One side of a camera yoke ends short of the tilt axis. This part bridges the gap and holds the tilt motor's shaft. Origin on the tilt axis, x toward the yoke, sizes in mm.

- Yoke: begins at x = 17.8. It has a flat seat, 16 wide and 2 deep, that ends against a step at x = 27, with M2 threads at (21.3, ±4.9).
- Motor shaft: a flange with M2 threads at (±8, ±10.2), and a pilot 12.75 across and 0.8 long. The motor is 34.5 across.
- A cover disc, 21.2 across and 0.91 thick, closes the middle from outside and lies flush.
- No screw head may stand out.
- Load: up to 50 N along the tilt axis when the camera is knocked from the side. A bearing on the camera's far side takes most of the turning moment if the knock is off the axis.
- Visible, handled, outdoors in dry weather. 800 a year.

I mill this plate from 6061, 2 mm thick, so that it lies flush in the yoke's seat. A disc of 34.5 mm matches the motor, and a tab 16 mm wide runs from it to 0.05 mm short of the step.

The 50 N acts 17.8 mm from the yoke's edge, or 0.89 N m. The 16 x 2 mm section, with its edges bevelled, has a modulus of 9.8 mm³, which gives 90 MPa against a yield of 276. A knock that pushes the plate outward is worse, since the yoke's edge then gives no support and the plate bends at the tab's two screws. They sit 21.3 mm from the axis, which makes 1.07 N m, and their countersunk holes cut the modulus to 5.6 mm³. That gives 190 MPa, still under the yield.

A 12.8 mm hole takes the shaft's pilot and sets the axis. Round it a recess of 21.4 mm, 0.91 mm deep, takes the cover disc. The 1.09 mm left below is more than the pilot's 0.8 mm, so the disc lies flat. The recess also stays 0.26 mm inside the countersinks of the four motor screws.

All six holes are 2.2 mm with 4 mm countersinks. The outer edge is bevelled, 1 mm on the face and 1.7 mm down the side, and what shows is anodised black.

The model, in CadQuery:

```python
"""Motor plate."""

from math import radians, tan
import cadquery as cq

SLIP = 0.05
SHEET = 0.91
CLEAR_D = 2.2
SINK_D = 4
CAN_R = 17.25
CAN_HOLES = [(sx * 8, sy * 10.2) for sx, sy in ((1, 1), (-1, 1), (-1, -1), (1, -1))]
PILOT_R = 6.4
YOKE_H = 16
PLATE_T, PLATE_BEVEL, PLATE_BEVEL_ANGLE, PLATE_CORNER = 2, 1.7, 30, 1.3
TAB_END = 27
TAB_HOLES = [(21.3, -4.9), (21.3, 4.9)]
PLATE_CAP_R = 10.6


def plate_outline(radius):
    length = TAB_END - SLIP
    return (
        cq.Sketch()
        .circle(radius)
        .push([(length / 2, 0)])
        .rect(length, YOKE_H)
        .reset()
        .clean()
        .vertices("<X")
        .fillet(PLATE_CORNER)
        .reset()
    )


plate = (
    cq.Workplane("XY")
    .placeSketch(plate_outline(CAN_R))
    .extrude(PLATE_T)
    .faces(">Z")
    .edges("not >X")
    .chamfer(PLATE_BEVEL, PLATE_BEVEL * tan(radians(PLATE_BEVEL_ANGLE)))
)

plate = (
    plate.faces(">Z")
    .workplane(origin=(0, 0, PLATE_T))
    .pushPoints(CAN_HOLES + TAB_HOLES)
    .cskHole(CLEAR_D, SINK_D, 90)
    .pushPoints([(0, 0)])
    .cboreHole(2 * PILOT_R, 2 * (PLATE_CAP_R + 0.1), SHEET)
)

result = plate
```
